Job: hold the end of a cable conduit on a robot's upper arm, where the conduit starts its free loop over a moving joint. Each arm needs two, so 3,000 a year.

Take the midpoint between two M5 threads in the arm's flat face as datum. The threads are 24 mm apart.

The conduit ends in an M36 x 1.5 gland with a 46 mm hexagon. A locknut, 44 mm across flats and 6 mm thick, holds it from behind. The gland's seat is centred 24 mm behind the datum and 36 mm above the face. The gland points away from the threads and rises 30° from the face, so that the loop lifts clear of the arm.

A sheet cover, cut back round the gland, goes over the bracket and the cables. Inside, it is 77 mm wide and reaches 71 mm above the face. Its middle line passes 6 mm from the datum of one bracket and 12 mm from that of the other. From the gland to the threads, the brackets run at 15° and 25° to that line, towards the nearer wall.

The loop swings at up to 150°/s. Allow a pull of 100 N along the gland's axis. Expect weld spatter.

A gland seat at an angle over a flat foot is one strip with one bend. At 3,000 a year, laser cutting and a press brake need no special tool.

I use 3 mm S235. The leg leans 30° back over the foot, so the included angle is 60° and the gland points up by the angle asked. The gland sits 39 mm up the leg. A pull of 100 N gives 3,900 N mm at the bend, and the leg is 64 mm wide there: 3,900 / (64 × 3² / 6) = 41 MPa.

The hole is 36.5 mm, a clearance for the gland's thread. The leg's top is rounded at 30 mm radius, so the 46 mm hexagon, 53 mm over its corners, lies fully on metal. Between leg and foot there is still room for the locknut. The foot tapers towards the two screw holes. At full width its corner would run into the cover's wall, by 1 mm on one bracket and 6 mm on the other.

The part in build123d (millimetres):

```python
"""Conduit bracket."""

import math
from dataclasses import dataclass
from functools import cache
from build123d import *

PITCH = {3: 0.5, 4: 0.7, 5: 0.8, 6: 1, 8: 1.25, 10: 1.5, 12: 1.75, 20: 2.5}
CLEARANCE = {3: 3.4, 4: 4.5, 5: 5.5, 6: 6.6, 8: 9, 10: 11, 12: 13.5}
COUNTERBORE = {3: 6.5, 4: 8, 5: 10, 6: 11, 8: 15, 10: 18}
WASHER_T = 1.6  # ISO 7089 M6 and M8
CAP_HEAD = {3: 5.5, 4: 7, 5: 8.5, 6: 10, 8: 13, 10: 16, 12: 18}
WASHERS = {5: (5.3, 10, 1), 6: (6.4, 12, WASHER_T), 8: (8.4, 16, WASHER_T), 12: (13, 24, 2.5), 16: (17, 30, 3)}  # ISO 7089, 300 HV
ARM_FACE = -125
CONDUIT_Y = -164
BRACKET_LEAN = 30
BRACKET_T = 3
FITTING_THREAD = 36


def facing(way, at, a=0.0, b=0.0):
    """A work plane that looks along way, at that coordinate; a and b place its origin on the other two axes, in x, y, z order."""
    sign = 1 if way[0] == "+" else -1
    origin, normal, across = {"X": ((at, a, b), (sign, 0, 0), (0, sign, 0)), "Y": ((a, at, b), (0, sign, 0), (1, 0, 0)), "Z": ((a, b, at), (0, 0, sign), (1, 0, 0))}[way[1]]
    return Plane(origin, across, normal)


def polar(r, angle):
    return r * math.cos(math.radians(angle)), r * math.sin(math.radians(angle))


def ring(count, circle, start=0.0):
    return [polar(circle / 2, start + 360 * k / count) for k in range(count)]


def grid(xs, ys):
    return [(x, y) for x in xs for y in ys]


def oblong(x0, x1, y0, y1, r):
    """A rectangle, as the circles of its corners."""
    return [(x1 - r, y0 + r, r), (x1 - r, y1 - r, r), (x0 + r, y1 - r, r), (x0 + r, y0 + r, r)]


def corners(points):
    """A polygon of (x, y) or (x, y, radius), anticlockwise, as the circles of its corners."""
    circles = []
    for a, b, c in zip([points[-1], *points], points, [*points[1:], points[0]]):
        r = b[2] if len(b) > 2 else 0
        u, v = (Vector(p[0] - b[0], p[1] - b[1]).normalized() for p in (a, c))
        turn = v.cross(u).Z
        centre = Vector(*b[:2]) + (u + v) * (r / abs(turn) if r else 0)
        circles.append((centre.X, centre.Y, math.copysign(r, turn)))
    return circles


def wrapped(circles, grow=0.0):
    """A band laid anticlockwise round circles (x, y, r), hollow where r is negative: for each its centre, radius, and where the band arrives and leaves."""
    circles = [(x, y, r + grow) for x, y, r in circles]
    normals = []
    for (x0, y0, r0), (x1, y1, r1) in zip(circles, [*circles[1:], circles[0]]):
        normals.append(math.atan2(y1 - y0, x1 - x0) - math.acos(max(-1, min(1, (r0 - r1) / math.hypot(x1 - x0, y1 - y0)))))
    return [((x, y), r, *((x + r * math.cos(a), y + r * math.sin(a)) for a in (normals[k - 1], normals[k]))) for k, (x, y, r) in enumerate(circles)]


def outline(circles, plane=Plane.XY, grow=0.0):
    """The sketch inside that band."""
    if len(circles) == 1:
        x, y, r = circles[0]
        return plane * Face(Wire.make_circle(r + grow, Plane((x, y, 0))))
    edges, band = [], wrapped(circles, grow)
    for (centre, r, a, b), following in zip(band, [*band[1:], band[0]]):
        if math.dist(a, b) > 1e-4:
            edges.append(Edge.make_tangent_arc(a, ((centre[1] - a[1]) / r, (a[0] - centre[0]) / r), b))
        if math.dist(b, following[2]) > 1e-4:
            edges.append(Edge.make_line(b, following[2]))
    return plane * Face(Wire(edges))


def slab(circles, plane, height, taper=0.0, edge=0.0, grow=0.0):
    """An outline raised from a plane, with draft and a rounded top edge."""
    sketch = outline(circles, plane, grow)
    solid = Solid.extrude(sketch, plane.z_dir * height)
    if taper:
        solid = solid.draft([f for f in solid.faces() if abs(f.normal_at().dot(plane.z_dir)) < 0.1], plane, taper)
    return solid.fillet(edge, solid.faces().sort_by(Axis(plane.origin, plane.z_dir))[-1].edges()) if edge else solid


def turned(profile, plane=Plane.XY):
    """A profile of (r, z) or (r, z, radius), anticlockwise, revolved about the plane's normal."""
    return plane * Solid.revolve(outline(corners(profile), Plane.XZ), 360, Axis.Z)


def cut(*solids):
    add(list(solids), mode=Mode.SUBTRACT)


def strip(line, thickness, radius, plane):
    """The section of a bent sheet: its middle line of (u, v) or (u, v, inner radius)."""
    sides = []
    for side in (-1, 1):
        points = []
        for k, p in enumerate(line):
            ways = [Vector(b[0] - a[0], b[1] - a[1]).normalized() for a, b in zip(line[max(k - 1, 0):k + 1], line[max(k - 1, 0) + 1:k + 2])]
            u, v = ways[0], ways[-1]
            shift = Vector(-u.Y - v.Y, u.X + v.X) * (side * thickness / 2 / (1 + u.dot(v)))
            inner = p[2] if len(p) > 2 else radius
            points.append((p[0] + shift.X, p[1] + shift.Y, (inner + thickness * (u.cross(v).Z * side < 0)) * (len(ways) - 1)))
        sides.append(points)
    return outline(corners(sides[0] + sides[1][::-1]), plane)


def hexagon(flats, z0, z1, plane=Plane.XY):
    return slab([(*p, 0) for p in ring(6, flats / math.cos(math.pi / 6))], plane.offset(z0), z1 - z0)


@dataclass
class Holes:
    """Like holes that enter at a plane. depth is that of the full diameter or thread; seat is a counterbore (diameter, depth), sink the mouth of a countersink."""

    name: str
    plane: Plane
    points: list
    d: float
    depth: float
    through: bool = False
    pitch: float = 0
    reamed: bool = False
    seat: tuple = ()
    sink: float = 0

    @property
    def drilled(self):
        return self.depth + (0 if self.through else 2 * self.pitch + self.reamed)

    def solids(self):
        core = (self.d - self.pitch - 0.2 * self.reamed) / 2
        floor = [(0, -self.depth)] if self.through else [(0, -self.drilled - 0.6 * core)]
        if self.drilled > self.depth:
            floor += [(core, -self.drilled), (core, -self.depth)]
        mouth = [(self.d / 2, -self.seat[1]), (self.seat[0] / 2, -self.seat[1]), (self.seat[0] / 2, 0)] if self.seat else [(self.d / 2, 0)]
        if self.sink:
            mouth = [(self.d / 2, (self.d - self.sink) / 2), (self.sink / 2, 0)]
        hole = turned([*floor, (self.d / 2, -self.depth), *mouth, (0, 0)])
        return [self.plane.location * Pos(*p) * hole for p in self.points]

    def places(self, lift=0.0):
        return [self.plane.location * Pos(*p, lift) for p in self.points]


CENTRE = [(0, 0)]


def tapped(name, plane, size, depth, points=CENTRE, pitch=0, **more):
    return Holes(name, plane, points, size, depth, pitch=pitch or PITCH[size], **more)


def drill(*groups):
    for holes in groups:
        cut(*holes.solids())


@dataclass
class Screws:
    """A set of like screws: thread, length, the thickness they clamp, and their pattern."""

    name: str
    size: int
    length: int
    grip: float
    points: list
    standard: str = "ISO4762"
    sets: int = 1

    def taps(self, plane, through=0.0):
        depth = through or math.ceil(self.length - self.grip + 1.5 * PITCH[self.size])
        return tapped(self.name, plane, self.size, depth, self.points, through=bool(through))

    def clear(self, plane, sunk=0.0, seat=0.0):
        return Holes(self.name, plane, self.points, CLEARANCE[self.size], self.grip + sunk, True, seat=(seat or COUNTERBORE[self.size], sunk) if sunk else ())

    def washered(self, plane, thickness):
        """Through that thickness, with a counterbore that takes a washer under each head."""
        _, across, washer = WASHERS[self.size]
        return Holes(self.name, plane, self.points, CLEARANCE[self.size], thickness, True, seat=(across + 1, thickness - self.grip + washer))

    def on(self, frame, plane):
        """The screws in place, over the face that they are tapped into."""
        return [frame * plane.location * Pos(*p, self.grip) * make_screw(self.standard, self.size, self.length) for p in self.points]

    @property
    def all(self):
        return [f"{self.name}-{k + 1}" for k in range(len(self.points) * self.sets)]

    def set(self, k):
        return self.all[k * len(self.points):(k + 1) * len(self.points)]


BUTTON = "ISO7380"
BRACKET_SCREWS = Screws("Bracket screw", 5, 10, BRACKET_T, grid((-12, 12), (0,)), BUTTON, 2)
BRACKET_FOOT = 44
BRACKET_R, BRACKET_HEIGHT = 30, ARM_FACE - CONDUIT_Y
BRACKET_LEG = Pos(0, -BRACKET_FOOT + BRACKET_T / 2, BRACKET_T / 2) * Rot(-BRACKET_LEAN, 0, 0)
BRACKET_LINE = [*[tuple((BRACKET_LEG * Pos(0, 0, z)).position)[1:] for z in (BRACKET_HEIGHT + BRACKET_R + 1, 0)], (9, BRACKET_T / 2)]
BRACKET_FACE = Plane(BRACKET_LEG * facing("-Y", -BRACKET_T / 2, 0, BRACKET_HEIGHT).location)


@cache
def make_screw(standard, size, length):
    r, tip = size / 2, 0.12 * min(size, 5)
    if standard == BUTTON:
        height = 0.55 * size
        head = [(0.95 * size, 0), (0.95 * size, 0.15 * height), (0.66 * size, height, 0.4 * size)]
    else:
        height = size
        head = [(CAP_HEAD[size] / 2, 0), (CAP_HEAD[size] / 2, 0.9 * size), (CAP_HEAD[size] / 2 - 0.09 * size, size)]
    with BuildPart() as screw:
        add(turned([(0, -length), (r - tip, -length), (r, tip - length), (r, 0), *head, (0, height)]))
        keys = {3: 2, 4: 2.5, 5: 3, 6: 4} if standard == BUTTON else {3: 2.5, 4: 3, 5: 4, 6: 5, 8: 6, 10: 8, 12: 10}
        cut(hexagon(keys[size], 0.45 * height, height))
    return screw.part


with BuildPart() as bracket:
    extrude(strip(BRACKET_LINE, BRACKET_T, BRACKET_T, Plane.YZ), BRACKET_R + 2, both=True)
    extrude(outline(oblong(-BRACKET_R - 2, BRACKET_R + 2, -90, BRACKET_R, BRACKET_R), BRACKET_FACE), 60, both=True, mode=Mode.INTERSECT)
    cut(*[slab([(side * 19, 10, 0), (side * 40, 10, 0), (side * 40, -30, 0), (side * 33, -30, 0)][::-side], Plane.XY, BRACKET_T) for side in (1, -1)])
    drill(BRACKET_SCREWS.clear(facing("+Z", BRACKET_T)), Holes("Fitting", BRACKET_FACE, CENTRE, FITTING_THREAD + 0.5, BRACKET_T, True))

result = bracket.part
```
